Fingers must be able to put 0.5 N m on a standard M4 hex nut, 7 mm across flats and 3.2 mm high, and this piece gives them the grip. It holds the nut for good, sits between it and a steel plate 10.5 mm wide under 600 N, and lets the screw through, whose end stands up to 7.2 mm above that plate. The nearest neighbour is 15 mm from the screw's axis; 180,000 are needed a year, at a price that rules out forging and tapping, for a bench stand used around flux.

Since the thread comes with the hex nut, this piece can be plain sheet. I blank it from 0.91 mm DC01 strip, form it to a hexagonal cup with a 4.3 mm hole in its floor, and nickel-plate it.

Two opposite sides rise as wings that lean out by 29 degrees. They reach about 19.5 mm across, so 0.5 N m takes 26 N on each wing, and they clear the neighbour at 15 mm. They stand 11 mm high, above the screw's end. The other four sides flare into round lobes along the wings' edges, which makes each wing a stiff channel.

Lower down, those four sides are crimped upright onto the nut's flats and carry the torque. Two lips, each 4 mm wide, close 0.7 mm over the nut's top, so it can't fall out when the screw is removed.

The part in CadQuery (millimetres):

```python
"""Wing nut. The cup, with its four sides crimped upright onto the nut's flats, and its two lips closed over the nut's top."""

from math import cos, radians
import cadquery as cq

SCREW_HOLE_D = 4.3
NUT_AF = 7
NUT_H = 3.2
CUP_T, CUP_R, CUP_DEPTH = 0.91, 1.35, 12
RIM_H, RIM_HALF = CUP_T + NUT_H, 2.6
LIP_HALF, LIP_W, LIP_T = 2, 0.7, 0.7  # a lip's half length, how far it reaches over the nut, and its thickness once it is closed
WING_LEAN, LOBE_LEAN = 29, 15
WING_TIP, LOBE = (10, 10.2), [(6.8, 11.3), (3.6, 8.6), (4.1, 5.6)]


def cup_form(inset):
    """The solid that the cup's sheet wraps, less inset all round: a pocket for the nut, whose four sides flare into the lobes."""
    cup = cq.Workplane()
    for side, depth in (((0, 0), RIM_H + 1), ((LOBE_LEAN, RIM_H), CUP_DEPTH)):
        stage = cq.Workplane(origin=(0, 0, inset)).box(
            3 * CUP_DEPTH, 3 * CUP_DEPTH, depth - inset, centered=(True, True, False)
        )
        for i, (lean, foot) in enumerate(2 * [(WING_LEAN, CUP_T), side, side]):
            outside = (
                cq.Workplane("YZ")
                .workplane(offset=CUP_T - inset)
                .rect(6 * CUP_DEPTH, 6 * CUP_DEPTH)
                .extrude(3 * CUP_DEPTH)
                .rotate((0, 0, 0), (0, 1, 0), lean)
                .translate((NUT_AF / 2, 0, foot))
                .rotate((0, 0, 0), (0, 0, 1), 60 * i)
            )
            stage = stage.cut(outside)
        cup = cup.union(stage.edges("not >Z").fillet(CUP_R - inset))
    return cup


def trimmed_cup(sheet):
    """Outlines the wings, the rim between them, and the screw hole."""
    outline = (
        cq.Workplane("XZ")
        .moveTo(RIM_HALF, RIM_H)
        .lineTo(0, RIM_H)
        .lineTo(0, 0)
        .lineTo(WING_TIP[0], 0)
        .lineTo(*WING_TIP)
        .spline(
            [*LOBE, (RIM_HALF, RIM_H)],
            tangents=[cq.Vector(-1, 0.6).normalized(), cq.Vector(-1, 0)],
            scale=False,
            includeCurrent=True,
        )
        .close()
        .extrude(CUP_DEPTH, both=True)
        .mirror("YZ", union=True)
    )
    return sheet.intersect(outline).faces("<Z").workplane().hole(SCREW_HOLE_D)


def hexagon(across_flats, z, height):
    """A hexagonal prism with two of its flats square to X."""
    return (
        cq.Workplane(origin=(0, 0, z))
        .polygon(6, across_flats / cos(radians(30)))
        .extrude(height)
        .rotate((0, 0, 0), (0, 0, 1), 30)
    )


sheet = cup_form(0).cut(cup_form(CUP_T)).cut(hexagon(NUT_AF, CUP_T, NUT_H))

lips = (
    hexagon(NUT_AF + 2 * CUP_T / cos(radians(LOBE_LEAN)), RIM_H, LIP_T)
    .edges("|Z")
    .fillet(CUP_R)
    .faces(">Z")
    .edges()
    .fillet(0.9 * LIP_T)
    .faces(">Z")
    .workplane()
    .hole(NUT_AF - 2 * LIP_W)
    .intersect(cq.Workplane().box(2 * LIP_HALF, 2 * CUP_DEPTH, 2 * CUP_DEPTH))
)

result = lips.union(trimmed_cup(sheet))
```
